The mains cable of a floor-standing cooling unit enters through its roof. The roof has an opening much larger than the cable, and this part closes it round the cable.

Requirements:
- Roof: painted steel sheet with an opening of 140 x 80 mm. Four pilot holes for 3.5 mm tapping screws lie on a rectangle of 170 x 110 mm, with the same centre as the opening.
- Cable: 19 mm in diameter, at the centre of the opening. It passes a stock rubber grommet made for a 25 mm hole in a 2 mm panel.
- The part lies on top of the roof, indoors, and carries no load but the cable's pull by hand.
- An electrician must be able to take it off from above, and to make another hole in it if the site's cable differs.
- One per unit, 300 units a year.

This is a flat cover, and the grommet settles its thickness: its groove fits a 2 mm panel. Galvanised steel sheet needs no painting indoors, and an electrician can punch it again for another cable.

The outline is 200 x 140 mm, so it overlaps the opening by 30 mm all round. The screws then sit in the middle of that overlap, 15 mm from the opening and 15 mm from the plate's edge. Their holes are 4 mm, which gives the 3.5 mm screws some play against the roof's pilot holes.

The grommet's 25 mm hole is in the centre. The corners have a 5 mm radius, as the plate is handled on top of the roof. Everything is cut by laser in one go, without a bend or a weld.

The part in OpenSCAD (millimetres):

```openscad
// Entry plate.

$fn = 96;

ENTRY = [200, 140];
ENTRY_T = 2;
ENTRY_SCREWS = [170, 110];
GROMMET = [19, 25, 31];

eps = 0.01;

module hole(d) {
    translate([0, 0, -ENTRY_T - eps])
        cylinder(d = d, h = ENTRY_T + 2 * eps);
}

difference() {
    translate([0, 0, -ENTRY_T])
        linear_extrude(height = ENTRY_T)
            offset(r = 5) offset(delta = -5)
                square(ENTRY, center = true);

    hole(GROMMET[1]);

    for (x = [-1, 1], y = [-1, 1])
        translate([x * ENTRY_SCREWS[0] / 2, y * ENTRY_SCREWS[1] / 2, 0])
            hole(4);
}
```
